The dish antenna on a wooden toy rover has a flat post along its axis, cut from 2 mm sheet, and a small round collar on that post imitates the antenna's feed. Measured from the plane of the dish's rim, the post is 5.6 mm wide up to a step at 7.8 mm, whose corners have 0.3 mm chamfers, and 4.6 mm wide from there to its rounded end at 18 mm. The collar goes on from the end, must stop at the step, and has to stay there without glue when touched with 1 N. There is one on each of 30,000 rovers a year.

A collar this small is quickest as a disc of 2 mm plywood, cut by laser. It is 8.8 mm across, which leaves about 1.9 mm of wood round the hole.

The post is a flat sheet, and its width is held more closely than its thickness. The hole therefore grips the width only. It is a 5.02 mm circle that just passes the post's corners, with two flats 4.55 mm apart. On a 4.6 mm post they are 0.05 mm tight and crush slightly. Each flat is 2.1 mm long, so it covers the full edge of the sheet.

The flats also form the stop. Between its chamfers the step is 5 mm wide, 0.2 mm more on each side than the gap between them, so the collar comes to rest on it.

The model, in build123d:

```python
"""Feed ring."""

from math import dist
from build123d import *

PLY = 2.0  # bodywork
FIT = 0.05  # between two cut edges: a tenon is tight along its mortise only; proved on each batch of sheet
FEED_R, FEED_STEPS = 4.4, ((7, 0.6), (5.6, 7.8), (4.6, 18))  # width of the post, and the height it runs to
outer_d = 2 * FEED_R
peg_width = FEED_STEPS[2][0]

diagonal = dist((0, 0), (peg_width, PLY))
with BuildPart() as piece:
    with BuildSketch():
        Circle(outer_d / 2)
    extrude(amount=PLY)
    with BuildSketch():
        Circle(diagonal / 2)
        Rectangle(outer_d, peg_width - FIT, mode=Mode.INTERSECT)
    extrude(amount=PLY, mode=Mode.SUBTRACT)

result = piece.part
```
